If the controller fails, something solid must end the turn of a robot about its vertical axis. This piece hangs from the turning frame and meets a block on the fixed base.

- Seat: a 40 mm bore, 62 mm deep, with a 0.8 mm chamfer at its mouth, in a flat face under the frame, 282 mm from the axis.
- An M8 screw comes in from the side, 22 mm above that face. Its head bears 40 mm from the bore's centre, and it is 35 mm long.
- Block: 48 mm wide at its foot, with its top 83 mm below the face and the top edge rounded by 6 mm. It widens slightly downward, so it presses first near the lower end of this piece.
- Other parts of the base begin 145 mm below the face at the rear, and 152 mm below it at the front.
- Contact must not come before 170° to either side.
- 16 kN must leave no bend. 40 kN, the drive's peak, may bend it but not break it.
- It must be easy to replace. 1,500 a year, painted surroundings, coolant.

The travel limits the diameter. At 282 mm radius, 170° leaves room for a pin of just under 50 mm beside the 48 mm block, so I take 48 mm. A free length of 100 mm overlaps the block by 17 mm, 9 of them between the block's rounded edge and the pin's own chamfer, and clears the base below by 45.

The weakest section is the 40 mm shank where it enters the frame. With the force near the tip, 98 mm below, 16 kN gives about 250 MPa and 40 kN about 630 MPa. Heat-treated 42CrMo4 of this thickness has a yield point of at least 650 MPa and a tensile strength of at least 900. It stays straight under the first. The second comes so close to the yield point that the pin may bend a little, but it does not break, and is then replaced. A sharp corner under the shoulder would lie at this very section, where a blow could start a crack. So it has a fillet of 0.6 mm; the chamfer of the bore clears it.

It is a plain turned part. The shank is 48 mm long with 0.06 mm of play, so it slides in by hand, and the 48 mm shoulder sets its depth. One cross thread, M8, takes the retaining screw. Chamfers of 2 mm at the tip and 1 mm at the shank ease handling and entry.

Replacement limits the length. The pin must come out downward, but even at the front only 152 mm lie free below the face. With 130 mm free and a shank of 60 mm it would be 38 mm too long, and the frame would have to be lifted off the base. At 148 mm in all, it drops out at the front with 4 mm to spare once its screw is out.

The part in build123d (millimetres):

```python
"""Stop pin."""

import math
from dataclasses import dataclass
from build123d import *

CUT = Mode.SUBTRACT
O = (0, 0)
DRAFT = 1  # degrees, on the walls that a pattern forms; those that cores form have none
PITCH = {3: 0.5, 4: 0.7, 5: 0.8, 6: 1, 8: 1.25, 10: 1.5, 12: 1.75, 14: 2, 16: 2, 20: 1.5, 24: 2, 27: 2}
CLEARANCE = {3: 3.4, 4: 4.5, 5: 5.5, 6: 6.6, 8: 9, 10: 11, 12: 13.5, 14: 15.5, 16: 17.5}
HEAD = {3: (5.5, 2.5), 4: (7, 3), 5: (8.5, 4), 6: (10, 5), 8: (13, 6), 10: (16, 8), 12: (18, 10), 14: (21, 12), 16: (24, 14)}  # ISO 4762: head, key


def spot(axis, at, h):
    return Vector(*{"X": (h, *at), "Y": (at[0], h, at[1]), "Z": (*at, h)}[axis])


def level(axis, h):
    return {"X": Plane.YZ.offset(h), "Y": Plane.XZ.offset(-h), "Z": Plane.XY.offset(h)}[axis]


def way_of(axis, rise):
    return ("+" if rise > 0 else "-") + axis


def unit(way):
    return spot(way[1], O, 1 if way[0] == "+" else -1)


def polar(r, angle, at=O):
    return (at[0] + r * math.cos(math.radians(angle)), at[1] + r * math.sin(math.radians(angle)))


def chain(arcs):
    """A face bounded by arcs (start, middle, end) or corners (point,), with straight lines between them."""
    edges = []
    for arc, after in zip(arcs, arcs[1:] + arcs[:1]):
        if len(arc) == 3:
            edges.append(Edge.make_three_point_arc(*arc))
        if (after[0] - arc[-1]).length > 1e-6:
            edges.append(Edge.make_line(arc[-1], after[0]))
    return Face(Wire(edges))


def outline(corners):
    """A polygon of corners (u, v) or (u, v, fillet radius)."""
    points, arcs = [Vector(*c[:2]) for c in corners], []
    for k, (corner, p) in enumerate(zip(corners, points)):
        if len(corner) < 3 or not corner[2]:
            arcs.append((p,))
            continue
        a, b = (points[k - 1] - p).normalized(), (points[(k + 1) % len(points)] - p).normalized()
        half, r = math.acos(a.dot(b)) / 2, corner[2]
        arcs.append((p + a * (r / math.tan(half)), p + (a + b).normalized() * (r / math.sin(half) - r), p + b * (r / math.tan(half))))
    return chain(arcs)


def chamfered(corners):
    """The plain points of a profile whose corners are (r, z) or (r, z, chamfer)."""
    points = []
    for k, (r, z, *size) in enumerate(corners):
        sides = (corners[k - 1], corners[(k + 1) % len(corners)]) if size else ()
        points += [(r + (n[0] - r) * f, z + (n[1] - z) * f) for n in sides for f in [size[0] / math.dist((r, z), n[:2])]] or [(r, z)]
    return points


def spun(axis, at, profile):
    """The solid of a profile (radius, height[, fillet]) turned about an axis."""
    along, out = unit("+" + axis), unit("+Y" if axis == "X" else "+X")
    plane = Plane(spot(axis, at, 0), out, out.cross(along))
    return Solid.revolve(plane * outline(profile), 360, Axis(plane.origin, along))


def tapered(axis, sketch, start, end):
    """An extrusion that narrows by the draft."""
    solid, plane = Solid.extrude_taper(sketch if sketch.normal_at().Z > 0 else -sketch, (0, 0, abs(end - start)), DRAFT), level(axis, start)
    return plane * (solid if solid.center().Z * plane.z_dir.dot(spot(axis, O, end - start)) > 0 else solid.mirror(Plane.XY))


def slab(axis, sketch, start, end, edge=0, mode=Mode.ADD, draft=False):
    """An extrusion; edge rounds the rim of its end face."""
    solid = tapered(axis, sketch, start, end) if draft else Solid.extrude(level(axis, start) * sketch, spot(axis, O, end - start))
    if edge:
        solid = solid.fillet(edge, solid.faces().sort_by(Axis((0, 0, 0), spot(axis, O, end - start)))[-1].edges())
    add(solid, mode=mode)


@dataclass
class Holes:
    """Holes from top to floor: "drill", "blind", "ream", "tap", "spot" (flat-bottomed) or "sink" (countersunk to d_sink)."""
    axis: str
    points: list
    d: float
    top: float
    floor: float
    kind: str = "drill"
    d_sink: float = 0

    def solids(self):
        r, down = self.d / 2, math.copysign(1, self.floor - self.top)
        mouth, foot = [(r, self.top)], [(0, self.floor)]
        if self.kind == "sink":
            mouth = [(self.d_sink / 2, self.top), (r, self.top + down * (self.d_sink / 2 - r))]
        if self.kind == "blind":
            foot = [(0, self.floor + down * 0.6 * r)]
        if self.kind == "ream":
            foot = [(r, self.floor + down), (0, self.floor + down * (1 + 0.6 * r))]
        if self.kind == "tap":
            core, end = r - PITCH[self.d] / 2, self.floor + down * 2 * PITCH[self.d]
            foot = [(core, self.floor), (core, end), (0, end + down * 0.6 * core)]
        return [spun(self.axis, p, [(0, self.top), *mouth, (r, self.floor), *foot]) for p in self.points]

    def threads(self):
        return [{"male": False, "d": self.d, "pitch": PITCH[self.d], "from": list(spot(self.axis, p, self.top)), "to": list(spot(self.axis, p, self.floor))}
                for p in self.points]


@dataclass(eq=False)
class Screws:
    """A pattern of screws on one body: their heads bear at head, and the tapped piece begins at joint."""
    body: str
    axis: str
    points: list
    m: int
    length: int
    head: float
    joint: float
    kind: str = "Screw"

    @property
    def name(self):
        return self.kind if self.kind in ("Oil plug", "Shoulder screw", "Grease nipple") else f"{self.kind} M{self.m}x{self.length}"

    @property
    def way(self):
        return way_of(self.axis, self.head - self.joint)

    def through(self):
        sunk = ("sink", 2.24 * self.m) if self.kind == "Sunk screw" else ()
        return Holes(self.axis, self.points, CLEARANCE[self.m], self.head, self.joint, *sunk)

    def counterbored(self, top):
        return Holes(self.axis, self.points, 28 if self.kind == "Oil plug" else HEAD[self.m][0] + 2, top, self.head, "spot")

    def tapped(self, floor=None):
        tip = self.head + math.copysign(self.length + 2 * PITCH[self.m], self.joint - self.head)
        return Holes(self.axis, self.points, self.m, self.joint, tip if floor is None else floor, "tap")


def machine(cuts):
    if cuts:
        add([solid for cut in cuts for solid in cut.solids()], mode=CUT)


PLAY = 0.06  # clearance of spigots, off the shaft
DECK = 345
STOP_PIN_AT, STOP_PIN_D, STOP_PIN_FREE, STOP_SHANK_D, STOP_SHANK = (282, 0), 48, 100, 40, 48  # in all it is shorter than the 152 free below the frame, so that it comes out
STOP_FILLET = 0.6  # under the shoulder; the 0.8 chamfer of the bore clears it
STOP_SCREW = Screws("frame", "Y", [(STOP_PIN_AT[0], DECK + 22)], 8, 35, 40, STOP_SHANK_D / 2)
STOP_PIN = chamfered([(0, -STOP_PIN_FREE), (STOP_PIN_D / 2, -STOP_PIN_FREE, 2), (STOP_PIN_D / 2, 0), ((STOP_SHANK_D - PLAY) / 2, 0), ((STOP_SHANK_D - PLAY) / 2, STOP_SHANK, 1), (0, STOP_SHANK)])
STOP_PIN = [(*p, STOP_FILLET) if p == ((STOP_SHANK_D - PLAY) / 2, 0) else p for p in STOP_PIN]
STOP_PIN_CUTS = [Holes("Y", [(0, STOP_SCREW.points[0][1] - DECK)], 8, STOP_SHANK_D / 2, 2, "tap")]


def teeth(gear):
    """The ring of involute teeth, the first on +x."""
    angle = math.radians(gear.angle)
    base, root = gear.r * math.cos(angle), gear.tip - 2.25 * gear.module
    thick = gear.module * (math.pi / 2 + 2 * gear.shift * math.tan(angle)) - gear.backlash

    def half(r):
        roll = math.acos(min(base / r, 1))
        return math.degrees(thick / (2 * gear.r) + math.tan(angle) - angle - math.tan(roll) + roll)

    low, arcs = max(base, root), []
    spans = [(0, 0.12, 0.3), (0.3, 0.65, 1)] if gear.teeth < 30 else [(0, 0.5, 1)]  # the arcs of a flank, as shares of its height
    for k in range(gear.teeth):
        for side in (-1, 1):
            flank = [tuple(Vector(*polar(r, 360 * k / gear.teeth + side * half(r))) for f in span[::-side] for r in [low + f * (gear.tip - low)]) for span in spans[::-side]]
            foot = [(Vector(*polar(root, 360 * k / gear.teeth + side * half(low))),)] * (root < base)
            arcs += foot + flank if side < 0 else flank + foot
    return Face(chain(arcs).outer_wire(), [Wire.make_circle(gear.rim)])


profile = STOP_PIN
cuts = STOP_PIN_CUTS
gear = None

if gear:
    profile = list(dict.fromkeys((min(r, gear.rim), *rest) for r, *rest in profile))
with BuildPart() as piece:
    with BuildSketch(Plane.XZ):
        add(outline(profile))
    revolve(axis=Axis.Z)
    machine(cuts)
    if gear:
        slab("Z", teeth(gear), gear.start, gear.end)

result = piece.part
```
